Design the bottom of a 150 mm wide, 505 mm long cantilever arm. Datum: root end, centreline, underside.

- Root plate: M5 screws, 6 mm up, at y = 0 and ±40.
- Side walls, 10 mm thick, stand on top at y = ±70, with M4 threads at x = 53, 153, 253, 353 and 453.
- A rotary drive hangs below at x = 430: four M6 screws from below, 55 mm each way. Its 62 mm square neck rises through at x = 364. A 28 mm hose pack drops through its 50 mm bore.
- On top: a hose clamp at x = 430, y = ±37, and a lead clamp at x = 215, y = -29 and 19, all M4; an M5 earth screw at x = 300, y = -45.
- A sensor lead passes at x = 305, y = 46 in a 14 mm grommet.

Drive and head weigh 16 kg; the head adds 13 N m of tilt. 60 a year.

Nearly everything here is a position, so what I settle is stock, thickness and how the pieces fasten. I take 12 mm 6061 plate. M5 threads then fit in its root edge with 3.5 mm of metal on each side, and the drive's M6 screws get 11 mm of thread without nuts inside the arm.

The neck passes a 64 mm window, 1 mm clear all round, with 7.5 mm corners that a 14 mm end mill leaves. Between window and the 50 mm bore 9 mm of plate remains.

The window leaves the narrowest section, at the counterbores at x = 353. 16 kg acting 77 mm away plus the head's tilt make 25 N m. On the 70 mm left beside window and counterbores that is about 15 MPa, even without the side walls. The root is stressed more: 430 mm from the load the moment is 80 N m, about 22 MPa on the full 150 mm, again without the walls. Both are far below the 240 MPa that 6061-T6 bears before it yields.

Ten M4 screws go up into the walls, their heads sunk below the surface. The plate is milled in two set-ups, its edge drilled through a jig, then anodised.

The part in CadQuery (millimetres):

```python
"""Arm floor."""

import cadquery as cq

PITCH = {3: 0.5, 4: 0.7, 5: 0.8, 6: 1, 8: 1.25, 10: 1.5, 12: 1.75}
CORE = {3: 2.5, 4: 3.3, 5: 4.2, 6: 5, 8: 6.8, 10: 8.5, 12: 10.2}
CLEAR = {3: 3.4, 4: 4.5, 5: 5.5, 6: 6.6, 8: 9}
SINK = {3: 6.5, 4: 8.2, 5: 9.5, 6: 11, 8: 14.5}
THREAD = {3: 8, 4: 9, 5: 12, 6: 13, 8: 18}  # usual depth of a blind thread
CORNER_R = {10: 5.5, 14: 7.5, 16: 9}  # inside corners, by the end mill that leaves them
SENSOR_WAY_D = 14
PLATE = 12
ARM_L = 505
ARM_W = 150
ARM_T = 10
ARM_Y = (ARM_W - ARM_T) / 2
ARM_SCREWS = range(53, 454, 100)
FLOOR_ROOT_SCREWS = [-40, 0, 40]
ORBIT_X = 430
HOME_WAY = (305, 46)
FIBRE_CLAMP_HOLES = 74
PLATFORM_HOLES = 110
PLATFORM_BORE = 50
PINION_X = 66
NECK = 62
LEAD_CLAMP_AT = (215, -5)
LEAD_CLAMP_HOLES = 48
ARM_EARTH = (300, -45)


def both(size):
    return [-size, size]


platform_bolts = [
    (ORBIT_X + x, y) for x in both(PLATFORM_HOLES / 2) for y in both(PLATFORM_HOLES / 2)
]
fibre_clamp_screws = [(ORBIT_X, y) for y in both(FIBRE_CLAMP_HOLES / 2)]
lead_clamp_screws = [
    (LEAD_CLAMP_AT[0], LEAD_CLAMP_AT[1] + y) for y in both(LEAD_CLAMP_HOLES / 2)
]

window = (
    cq.Workplane("XY", origin=(ORBIT_X - PINION_X, 0, 0))
    .rect(NECK + 2, NECK + 2)
    .extrude(PLATE)
    .edges("|Z")
    .fillet(CORNER_R[14])
)

floor = (
    cq.Workplane("XY")
    .box(ARM_L, ARM_W, PLATE, centered=(False, True, False))
    .cut(window)
)

# Plain holes through the plate
for points, d in [
    ([(ORBIT_X, 0)], PLATFORM_BORE),
    ([HOME_WAY], SENSOR_WAY_D),
    (lead_clamp_screws + fibre_clamp_screws, 4),
    ([ARM_EARTH], 5),
    (platform_bolts, 6),
]:
    floor = (
        floor.faces(">Z")
        .workplane(origin=(0, 0, PLATE))
        .pushPoints(points)
        .hole(d)
    )

# Clearance holes and counterbores for cap screws, from below
floor = (
    floor.faces("<Z")
    .workplane(origin=(0, 0, 0))
    .pushPoints([(x, y) for x in ARM_SCREWS for y in both(ARM_Y)])
    .cboreHole(CLEAR[4], SINK[4], 4 + 0.5)
)

# Blind threads in the root end, with the tap drill three pitches further
thread = THREAD[5] + 4
floor = (
    floor.faces("<X")
    .workplane(origin=(0, 0, PLATE / 2))
    .pushPoints([(y, 0) for y in FLOOR_ROOT_SCREWS])
    .cboreHole(CORE[5], 5, thread, depth=thread + 3 * PITCH[5])
)

result = floor
```
